On each side of a simulator seat a level rail carries an upright for the yoke. When the rider pushes or pulls the yoke, that corner tries to open or close. We want a stay across it.

Datum: the corner where the rail's top meets the rear face of a vertical steel strap. The rail is a tube 15 mm wide. The strap is also 15 mm wide, only 5 mm thick, and rises 205 mm from the rail's top; the upright is bolted to its front, with bolts 12 and 192 mm up. Each side takes 150 N, forward or backward, 545 mm above the rail. The rider's legs pass close by, so the stay must keep within the 15 mm width. It can be permanent.

The order is 800 pieces a year, for use indoors.

A thin strap cannot hold the corner by itself, so the stay should meet it high up while leaving the upper bolt free. I run it at 45°, from 160 mm behind the corner to 160 mm above it.

It is S235 tube, 15 × 20 with a 2 mm wall, sawn, welded and powder-coated. The 15 mm side matches rail and strap, so nothing sticks out toward the legs. Both ends are cut at 45°, one to lie flat on the rail and the other flat against the strap. The length on the axis is 226 mm.

The yoke's force makes 150 × 545/160 = 510 N level at the stay's upper end, or about 720 N along it. On 117 mm² of steel that is 6 MPa, and buckling is far off at this length. The tube is much stronger than it must be; its width and the welds' length decide the size.

The model, in OpenSCAD:

```openscad
// Stand brace, drawn lying along x. The origin is where its axis meets the rail's top, 160 mm behind the corner;
// in place, x rises forward at 45 degrees and z points up and back.

$fn = 96;

// Stock as it is sawn: w across, h high.
w = 15;
h = 20;
wall = 2;
r = 3;

BRACE_RUN = 160;

// A sawn length along x from 0. start and end lean its cuts toward +x at the top.
length = BRACE_RUN * sqrt(2);
start = -45;
end = 45;

module rectangle_rounded(w, h, r) {
    offset(r = r)
        square([w - 2 * r, h - 2 * r], center = true);
}

module section() {
    difference() {
        rectangle_rounded(w, h, r);
        rectangle_rounded(w - 2 * wall, h - 2 * wall, r - wall);
    }
}

// Side view between the two saw cuts, taller and wider than the stock.
module between_cuts() {
    rotate([90, 0, 0])
        linear_extrude(height = 2 * w, center = true)
            polygon([
                [-h * tan(start), -h],
                [length - h * tan(end), -h],
                [length + h * tan(end), h],
                [h * tan(start), h]
            ]);
}

intersection() {
    translate([-h, 0, 0])
        rotate([90, 0, 90])
            linear_extrude(height = length + 2 * h)
                section();
    between_cuts();
}
```
